Please design the plate that closes a robot's hollow cast pedestal from below, so that nothing falls out of it or gets in from the bench. The pedestal stands flat on the bench. Its underside has a round recess, 156 mm across and 4.5 mm deep, with a 128 mm opening in the middle. Four blind M4 threads, 8 mm deep, open into the recess floor on a 142 mm circle, at 45 degrees to the pedestal's sides. Nothing may stand below the mounting face, or the robot will rock. The plate carries no load beyond a dropped screw or a resting cable. Dry indoor air. It comes off for service now and then. We need 500 a year.

The plate only has to span a 128 mm opening and stay above the bench. I cut a plain disc from 1.5 mm DC01 sheet by laser and zinc plate it; a flat part with four holes needs no tooling.

At 155 mm across it has 0.5 mm of play all round in the 156 mm recess, so it drops in without fitting, and it overlaps the opening by 13.5 mm all round. Four 4.5 mm holes on the 142 mm circle take M4 screws.

Height decides the thickness. Against the recess floor, the plate's underside is 4.5 − 1.5 = 3 mm above the bench. An M4 button head is 2.2 mm high, which leaves 0.8 mm. A 3 mm plate would push the heads below the mounting face.

The model, in build123d:

```python
"""Floor plate."""

import math
from build123d import *

CLEAR = {3: 3.4, 4: 4.5, 5: 5.5, 6: 6.6, 8: 9, 10: 11}


def ring(circle, count, first=0):
    """Places on a bolt circle."""
    turns = [math.radians(first + 360 * k / count) for k in range(count)]
    return [(circle / 2 * math.cos(t), circle / 2 * math.sin(t)) for t in turns]


FLOOR_PLATE_D = 155
FLOOR_PLATE_T = 1.5
FLOOR_SCREWS = ring(142, 4, 45)
UP = (Align.CENTER, Align.CENTER, Align.MIN)

with BuildPart() as plate:
    Cylinder(FLOOR_PLATE_D / 2, FLOOR_PLATE_T, align=UP)
    with Locations(*FLOOR_SCREWS):
        Hole(CLEAR[4] / 2)

result = plate.part
```
